The frame of a power press has two upright steel side plates, each 55 mm thick. This part joins them near their rear edges, so that they stay parallel and share uneven loads.

Datum: floor level, and the press's load axis.
- The plates' inner faces are 610 mm apart.
- Their rear edges lie 1,170 mm behind the load axis, up to a height of 2,550 mm.
- A 130 mm shaft crosses between the plates 710 mm behind the axis, at a height of 2,285 mm. Keep clear of it.
- The drive gear loads one plate only. Assume that all of its 82 kN crosses to the other plate as a vertical force.
- The frame is stress-relieved and painted as a whole.
- People reach in at the back for service.
- 40 a year.

The part works as a short, deep beam between two plates, so a flat plate standing upright does the job. I make it of mild steel S235, which welds straight to the side plates, and flame-cut it, since no face needs machining.

The length is the gap, 610 mm. I choose a height of 500 mm and a thickness of 25 mm. Shear is then 82 kN over 25 x 500 mm, about 7 MPa. If both ends are held, bending at the welds is 82 kN x 305 mm over a section modulus of 1.04 million mm³, or 24 MPa. The height gives long welds and holds the plates square over half a metre.

Set near the rear edges, the plate stays far behind the shaft. Its edges are broken by 0.3 mm, because hands reach past them and paint leaves a sharp edge thin.

The model, in CadQuery:

```python
"""Tie plate.

x runs across the press, y up and z to the rear. The origin is the middle of the front face's
lower edge, 1,120 mm behind the load axis and 1,700 mm above the floor.
"""

import cadquery as cq

EDGE_BREAK = 0.3  # of edges that a hand meets; on plate and sheet it is ground by hand before painting
PLATE_IN = 305
WALL_T = 25
TIE_H = 500


def break_edges(plate):
    """All round both faces of a cut plate."""
    return plate.faces("<Z or >Z").edges().chamfer(EDGE_BREAK)


tie = (
    cq.Workplane("XY")
    .box(2 * PLATE_IN, TIE_H, WALL_T, centered=(True, False, False))
)

result = break_edges(tie)
```
